A printing head, up to 53.5 mm wide, needs an outer case between a front cover at y = −19 and a rear cover at y = 49; both snap into it. From the feed shaft's axis on the nozzle's axis (x right, y back, z up), the head's covers span z = −70 to 43; nozzle and fan housing stick out below, down to z = −83. Behind y = 25 only a motor and a board remain, above a carriage whose screw heads reach z = −3.35. The case is fitted from behind after the mechanism is complete. On top, a tube inlet 24 mm wide stands through it, back to y = 11.6. On the right, a cutter lever sticks out between z = −51.4 and −48, pivots at y = 9 and needs a stop at rest. On the left, a 25 mm fan draws air at y = −1.5, z = −47.5. Side screws of 2.2 mm enter at y = 17.5, z = −63. Warm electronics inside need air. Output is 200,000 a year.

Since the case slides on from behind over a finished mechanism, it is a sleeve open at both ends and below, with nothing inside to catch. PC-ABS at 1.5 mm withstands the warmth of motor and board.

The lower part stops at y = 24. The upper part runs on to y = 49 with a floor at z = −2.9, which the draft lifts on the way back; it passes over the carriage's screw heads by about 0.9 mm.

Inlet and cutter lever stand in the way of a closed sleeve, so their openings run out to the front rim. The lever's slot ends at y = 9.4, and that end is its stop.

The covers hook into windows in the side walls, two a side in front and one behind. Vents on the left let air to motor and board, and a slot in the roof lets it out. A 20 mm hole feeds the fan, whose air leaves by two vents low down on the right. The side screws are countersunk. The side openings and the roof's slot need slides in the mould, which the volume pays for.

The part in CadQuery (millimetres):

```python
"""Main case. Slides on from behind; the feed motor's bay reaches back over the rail."""

import math
import cadquery as cq

DRAFT = 0.6  # moulded walls
SHUT_OFF_DRAFT = 3  # edges of the roof's notch, where the mould's halves slide shut
PASS = 2.5  # clearance for 2.2 mm tapping screws
HEAD_HALF, HEAD_TOP, HEAD_BOTTOM, HEAD_R, CASE_WALL = 29, 43, -70, 4.5, 1.5
CASE_FRONT = -19
CASE_STEP = 24
CASE_BACK = 49
CASE_FLOOR = -2.9
FRONT_HOOKS = (22, -38)
REAR_HOOKS = (19,)
HOOK_WIDTH = 7
INLET_HALF = 12
INLET_DEPTH = 11.6
SINK_TOP = -33.5
FIN_PITCH = 2.4
SLIT_BOTTOM = SINK_TOP - 6 * FIN_PITCH
CUTTER_PIVOT = (19.5, 9)
CUTTER_TOP = SLIT_BOTTOM - 0.1
BLOWER_AT = (-21, -1.5, -47.5)
SIDE_SCREW = 17.5, -63  # y, z


def notch(a0, a1, mouth, end):
    """A drafted notch in the case's rim, as (across, along)."""
    lean = abs(end - mouth) * math.tan(math.radians(SHUT_OFF_DRAFT))
    return [(a0 - lean, mouth), (a1 + lean, mouth), (a1, end), (a0, end)]


def head_outline(wall, bottom=HEAD_BOTTOM, corner=HEAD_R):
    half, r = HEAD_HALF - wall, HEAD_R - wall
    low, top = bottom + wall, HEAD_TOP - wall
    sketch = (
        cq.Sketch()
        .polygon([(-half, low), (half, low), (half, top), (-half, top), (-half, low)])
        .vertices(">Y")
        .fillet(r)
        .reset()
    )
    if corner > wall:
        sketch = sketch.vertices("<Y").fillet(corner - wall).reset()
    return sketch


def head_prism(sketch, end):
    """A head outline drawn back from the case's front, narrowing by the draft."""
    front = cq.Plane(origin=(0, CASE_FRONT, 0), xDir=(-1, 0, 0), normal=(0, 1, 0))
    return cq.Workplane(front).placeSketch(sketch).extrude(end - CASE_FRONT, taper=DRAFT)


def case_lean(y):
    """How far the case's walls have drawn in at y."""
    return (y - CASE_FRONT) * math.tan(math.radians(DRAFT))


# centres of the vents, as (y, z)
UPPER_VENTS = [(y, z) for y in (26.5, 39.5) for z in (4, 9, 28, 33)]
LONG_VENTS = [(29.5, z) for z in (15.5, 21.5)]
LOWER_VENTS = [(-1, z) for z in (-38.5, -32.5)]
CUTTER_SLOT = CUTTER_TOP - 4.4, CUTTER_TOP + 1, CASE_FRONT, CUTTER_PIVOT[1] + 0.4  # open to the rim, so that the case need not be pried over the lever
ROOF_NOTCH = notch(-INLET_HALF - 0.2, INLET_HALF + 0.2, CASE_FRONT, INLET_DEPTH + 0.2)


def case_windows(side):
    """Vents, screw hole, cutter slot and the windows for the covers' hooks."""
    catches = [(CASE_FRONT + 4.35, z) for z in FRONT_HOOKS] + [(CASE_BACK - 4.35, z) for z in REAR_HOOKS]
    windows = (
        cq.Workplane("YZ", origin=(side * HEAD_HALF, 0, 0))
        .pushPoints(catches)
        .rect(2.9, HOOK_WIDTH + 0.4)
        .pushPoints([SIDE_SCREW])
        .circle(PASS / 2)
    )
    if side > 0:
        z0, z1, y0, y1 = CUTTER_SLOT
        windows = (
            windows.pushPoints(LOWER_VENTS)
            .slot2D(16 + 3.4, 3.4)
            .pushPoints([((y0 + y1) / 2, (z0 + z1) / 2)])
            .rect(y1 - y0, z1 - z0)
        )
    else:
        windows = (
            windows.pushPoints(UPPER_VENTS)
            .slot2D(9 + 2.6, 2.6)
            .pushPoints(LONG_VENTS)
            .slot2D(15 + 2.6, 2.6)
            .pushPoints([BLOWER_AT[1:]])
            .circle(10)
        )
    return windows.extrude(-side * 2.5)


def side_screw_sink(side):
    profile = [(0, -1.1), (2.2, -1.1), (4.4, 0), (4.4, 2), (0, 2)]  # diameter, height
    return (
        cq.Workplane("XY", origin=(side * (HEAD_HALF - case_lean(SIDE_SCREW[0])), *SIDE_SCREW))
        .polyline([(side * h, d / 2) for d, h in profile])
        .close()
        .revolve(360, (0, 0, 0), (1, 0, 0))
    )


case = (
    head_prism(head_outline(0, HEAD_BOTTOM, 0), CASE_STEP)
    .union(head_prism(head_outline(0, CASE_FLOOR, 2), CASE_BACK))
    .cut(head_prism(head_outline(CASE_WALL, HEAD_BOTTOM - 5, 0), CASE_STEP))
    .cut(head_prism(head_outline(CASE_WALL, CASE_FLOOR, 2.4), CASE_BACK))
)

roof = cq.Workplane("XY", origin=(0, 0, HEAD_TOP))
case = case.cut(roof.polyline(ROOF_NOTCH).close().extrude(-2.4))
case = case.cut(roof.center(-15, 33.5).slot2D(13 + 2.4, 2.4, 90).extrude(-2.4))

for side in (-1, 1):
    case = case.cut(case_windows(side)).cut(side_screw_sink(side))

result = case
```
